Seal the joint between a motor controller's plastic hood and the flat metal floor under it, on a spraying drone.

- Datum: motor axis; x runs outward along the arm.
- Hood and floor share one outline; the hood's wall is 2 mm thick. Half widths: 21 mm at x = -42, 26 from x = -18 to 14, 16 at x = 42. Corner radii: 5 at the tail, 30 on the flanks, 10 at the nose. Only the floor's tail corners differ: they are square.
- Metal spacers hold the hood's rim 2 mm above the floor.
- The spacers are 6 mm across and stand at (20, ±17) and (-20, ±19). A hood boss 9.2 mm wide surrounds each.
- The circuit board inside keeps 3.2 mm from the outline. Its notches round the spacers are 10.4 mm wide.
- Spray mist, dust, washing; a warm floor.
- 1,800 a year.

With the gap fixed at 2 mm by metal, the foam's thickness alone sets the squeeze. I choose 3 mm closed-cell foam, which is pressed by a third. That follows small errors in a moulded rim without lifting the hood.

The outer edge matches the hood. The inner edge keeps 0.5 mm off the board, which leaves a band 2.7 mm wide under the 2 mm wall. At each spacer the band widens into a lobe 9.4 mm across, so the boss also lands on foam and water coming down a screw can't reach the board. The 6 mm holes fit closely round the spacers.

A flat shape with narrow bands suits a steel-rule die, which cuts the outline and all four holes in one stroke.

CAD program (build123d, mm):

```python
"""Housing gasket."""

from functools import cache
from math import copysign
from build123d import *

SIDES = (-1, 1)
CROSS_HOLE = 3.2
POD_START = -42
POD_END = 42
POD_PLAN = [(POD_START, 21), (-18, 26), (14, 26), (POD_END, 16)]  # half; widest under the motor, tapering to tail and nose
POD_FLANK_R, POD_NOSE_R, POD_TAIL_R = 30, 10, 5
MOTOR_SCREWS = [(x, side * y) for x, y in ((20, 17), (-20, 19)) for side in SIDES]  # they follow the taper, so the motor fits one way only
HOUSING_GASKET_T = 3
SPACER_D = 6
ESC_INSET = 3.2
ESC_R = 4
ESC_NOTCH = 10.4
ESC_SCREWS = [(-32.5, -14.6), (30, 11.6)]


def both_sides(half):
    """A closed outline from its half on the +y side."""
    return [*half, *[(x, -y) for x, y in reversed(half)]]


def pod_plan(tail_r=0, inset=0):
    """The outline of the hood seen from above, less a margin."""
    with BuildSketch() as plan:
        Polygon(*both_sides(POD_PLAN)[::-1], align=None)
        fillet([v for v in vertices() if POD_START < v.X < POD_END], POD_FLANK_R)
        fillet(vertices().group_by(Axis.X)[-1], POD_NOSE_R)
        if tail_r:
            fillet(vertices().group_by(Axis.X)[0], tail_r)
        if inset:
            offset(amount=-inset)
    return plan.sketch


def controller_outline():
    with BuildSketch() as outline:
        add(pod_plan(POD_TAIL_R, ESC_INSET))
        with Locations(*[(x, y + copysign(ESC_NOTCH / 2, y)) for x, y in MOTOR_SCREWS]):
            RectangleRounded(ESC_NOTCH, 2 * ESC_NOTCH, ESC_R, mode=Mode.SUBTRACT)
        with Locations(*ESC_SCREWS):
            Circle(CROSS_HOLE / 2, mode=Mode.SUBTRACT)
    return outline.sketch


@cache
def make_housing_gasket():
    with BuildPart() as gasket:
        with BuildSketch():
            add(pod_plan(POD_TAIL_R))
            add(Face(controller_outline().face().outer_wire().offset_2d(0.5)), mode=Mode.SUBTRACT)
            with Locations(*MOTOR_SCREWS):
                Circle(SPACER_D / 2, mode=Mode.SUBTRACT)
        extrude(amount=HOUSING_GASKET_T)
    return gasket.part


result = make_housing_gasket()
```
